Joins two neighbouring AA cells in series at one end of a toy's battery bay. Two per toy, 40,000 a year.

Datum: the bay's end wall, midway between the cell axes.
- Cells: axes ±7.25 mm across, 7.4 above the bay's floor. One presents its plus button, 5.1 mm across. The other presents its minus end, through a conical spring soldered to this part; the spring's first coil narrows to 5.8 mm inside.
- Plastic slot on the end wall: 24.7 wide at its mouth, narrowing to 24.5 at the floor, 9 high and 1.1 deep, with lips about 1 mm wide at each side.
- The closed battery door is 15.3 above the floor.

It carries up to 1.4 A and 5.5 N from the spring, nearer 8 N when the toy is dropped. It is pushed in by hand at the factory and must not come out when cells are changed.

The separate spring does the flexing, so this part can be a rigid plate. Steel strip 0.4 mm thick, stamped and nickel plated, solders well and keeps a clean contact face.

The plate is 24.5 mm wide and 15.1 mm high, which leaves 0.2 mm under the door. Small barbs add 0.25 mm at each edge, making 25 mm across them, so they bite into the slot's sides as the plate goes down.

Each cell axis gets a dome 1.2 mm high, 4.8 mm across at its foot and 2.4 mm at its top. One dome touches the plus button. The other stands inside the spring's 5.8 mm coil and centres it for soldering. Both domes are alike, so either cell can be the plus end and the same part serves at both ends of the bay. Two 1.5 mm pilot holes locate the strip in the die.

CAD program (CadQuery, mm):

```python
"""Bridge contact.

Its back lies against the bay's end wall at z = 0, and z points toward the cells. The cells' axes are at x = 0,
and x runs down to the bay's floor at x = 7.4. CELL_X and BAY_FLOOR are measured from the toy's own origin;
only the distance between them counts here.
"""

from math import radians, tan
import cadquery as cq

CELL_PITCH = 14.5
CELL_X = -8.6
BAY_FLOOR = -1.2
CONTACT_T, CONTACT_W, CONTACT_UP, DOME_D, DOME_H = 0.4, 10, 7.7, 2.4, 1.2
TAG_W, TAG_L, TAG_HOLE, PILOT_HOLE, PILOT_X = 2.4, 4.6, 1, 1.5, 5
CONTACT_BARB = 0.25
CONTACT_BARB_X = (1.5, 4.5)


def post(d, z0, z1, draft):
    """A round boss or core, d across at z0 and drafted toward z1."""
    end = d / 2 - abs(z1 - z0) * tan(radians(draft))
    return (
        cq.Workplane("XZ")
        .polyline([(0, z0), (d / 2, z0), (end, z1), (0, z1)])
        .close()
        .revolve(360, (0, 0, 0), (0, 1, 0))
    )


CONTACT_FOOT = BAY_FLOOR - CELL_X


def cell_axes(cells):
    return [(k - (cells - 1) / 2) * CELL_PITCH for k in range(cells)]


def contact_outline(cells):
    edge = (CONTACT_W + (cells - 1) * CELL_PITCH) / 2
    half = [(-CONTACT_UP, edge), (CONTACT_BARB_X[0], edge), (CONTACT_BARB_X[0], edge + CONTACT_BARB), (CONTACT_BARB_X[1], edge), (CONTACT_FOOT, edge)]
    if cells == 1:
        half += [(CONTACT_FOOT, TAG_W / 2), (CONTACT_FOOT + TAG_L, TAG_W / 2)]
    return [(x, -y) for x, y in half] + half[::-1]


cells = 2

outline = (
    cq.Workplane("XY")
    .polyline(contact_outline(cells))
    .close()
    .pushPoints([(PILOT_X, y) for y in cell_axes(cells)])
    .circle(PILOT_HOLE / 2)
)
if cells == 1:
    outline = outline.pushPoints([(CONTACT_FOOT + TAG_L - TAG_W / 2, 0)]).circle(TAG_HOLE / 2)
part = outline.extrude(CONTACT_T)

dome = post(DOME_D + 2 * DOME_H, CONTACT_T, CONTACT_T + DOME_H, 45)
hollow = post(DOME_D + 2 * DOME_H, 0, DOME_H, 45)
for y in cell_axes(cells):
    part = part.union(dome.translate((0, y, 0))).cut(hollow.translate((0, y, 0)))

result = part
```
